A robot's front bumper bar must come off its two guide pins quickly, while the springs stay on the pins. This part ends each pin and sits in the bar. The pin is 10 mm in diameter and ends in an M8 thread 13 mm long. The bar has a blind bore, 16 mm in diameter and 15 mm deep, with an M5 set screw that comes in from the side 7.5 mm below the bore's mouth. Level with that mouth, a spring of 15 mm outside diameter and a stop sleeve of 10.2 x 12 mm bear on the part. In a collision the sleeve may pass the robot's full push of 600 N. It works in rain and road dirt, and 200 are needed a year.

The part is a nut, a spring seat and a latch in one. I turn it from 303 stainless bar, which cuts well and won't rust fast in the bar.

At 15.95 mm it slides in the 16 mm bore with 0.05 mm of play, and a 0.5 mm chamfer leads it in. It is 15 mm long, so it bottoms in the bore with its outer end level with the mouth. The spring then rests on the plug and not on the bar, and stays captive when the bar is drawn off. The stop sleeve's 600 N on 31 mm² is 19 MPa.

An M8 thread runs right through for the pin. Across one side I mill a notch 5.2 mm wide and 1 mm deep, centred 7.5 mm from the end. The M5 screw drops into it and holds the bar both ways along the pin. Three millimetres of metal remain between notch and thread.

The part in FreeCAD (millimetres):

```python
"""Pin plug. Tapped M8 for a shoulder screw.."""

import FreeCAD as App
import Part
from FreeCAD import Vector

PLUG_D = 16
PLUG_L = 15
PLUG_NOTCH = (5.2, 1)

PLUG_FLAT = PLUG_D / 2 - PLUG_NOTCH[1]


def plug_blank():
    outer = PLUG_D / 2 - 0.025
    body = Part.makeCylinder(outer, PLUG_L, Vector(0, 0, -PLUG_L))
    bottom = [e for e in body.Edges if abs(e.CenterOfMass.z + PLUG_L) < 1e-4]
    body = body.makeChamfer(0.5, bottom)
    return body.cut(Part.makeCylinder(4, PLUG_L + 2, Vector(0, 0, -PLUG_L - 1)))


notch = Part.makeBox(
    PLUG_D, PLUG_D, PLUG_NOTCH[0],
    Vector(PLUG_FLAT, -PLUG_D / 2, -PLUG_L / 2 - PLUG_NOTCH[0] / 2),
)
plug = plug_blank().cut(notch)

result = plug.removeSplitter()
Part.show(result)
```
